- Stands between a copper busbar and a copper bridge that feeds two breakers of 150 A each, so it carries 300 A.
- Datum: the busbar's front face. The bridge's rear face is 106.85 mm in front of it.
- One M8 bolt holds the stack together. It comes from the front, through the bridge, on the riser's axis, and is screwed into the busbar.
- Bridges of the other two phases pass 34.9 mm above and below the axis, their rear faces level with this one's; each is 20.6 mm wide there and epoxy coated. Keep at least 14 mm from them.
- The joint is tightened once and must stay tight through daily warming.
- 12,000 a year.

The bolt has to pass through the conductor, so the riser is a tube. Thick copper tube, 19.05 mm outside with a 5 mm wall, has a bore of 9.05 mm, which lets an M8 bolt through and keeps the tube centred on it to about half a millimetre.

Its 221 mm² carry 300 A at 1.4 A/mm². Over 106.85 mm that is about 8.5 microohm and 0.8 W. The outside leaves 15.1 mm to each neighbouring bridge.

The ends are the electrical joints. An M8 bolt tightened to some 15 kN presses them with 68 MPa, which drawn copper bears. They must be flat and square, so the tube is sawn slightly long and both ends are faced to length. Tin keeps the joints from oxidising. There is no thread, shoulder or flange, and it fits either way up.

The part in OpenSCAD (millimetres):

```openscad
// Twin riser.

$fn = 96;

BOX_T = 2.66;
RAIL_T = 2.66;
STANDOFF = 11;
RAIL_BACK = BOX_T + STANDOFF;
DECK_T = 9.53;
LINER_T = 0.25;
LINK_GAP = 1;
BAR_T = 12.7;
SUPPORT_H = 25;
SUPPORT_BACK = RAIL_BACK + RAIL_T;
BAR_BACK = SUPPORT_BACK + SUPPORT_H;
BAR_FRONT = BAR_BACK + BAR_T;
FACE_D = 267;  // the breakers' faces stand just proud of their covers

depth = 89;
back = FACE_D - depth;
deck = back - LINER_T - DECK_T;

link = [6.35, 19.05, 8];
diameter = 19.05;
wall = 5;

// From the bars to the front of a connector, which lies under a twin bridge.
riser_length = deck - LINK_GAP - BAR_FRONT - link[0];

eps = 0.01;

module riser() {
    difference() {
        cylinder(h = riser_length, d = diameter);
        translate([0, 0, -eps])
            cylinder(h = riser_length + 2 * eps, r = diameter / 2 - wall);
    }
}

riser();
```
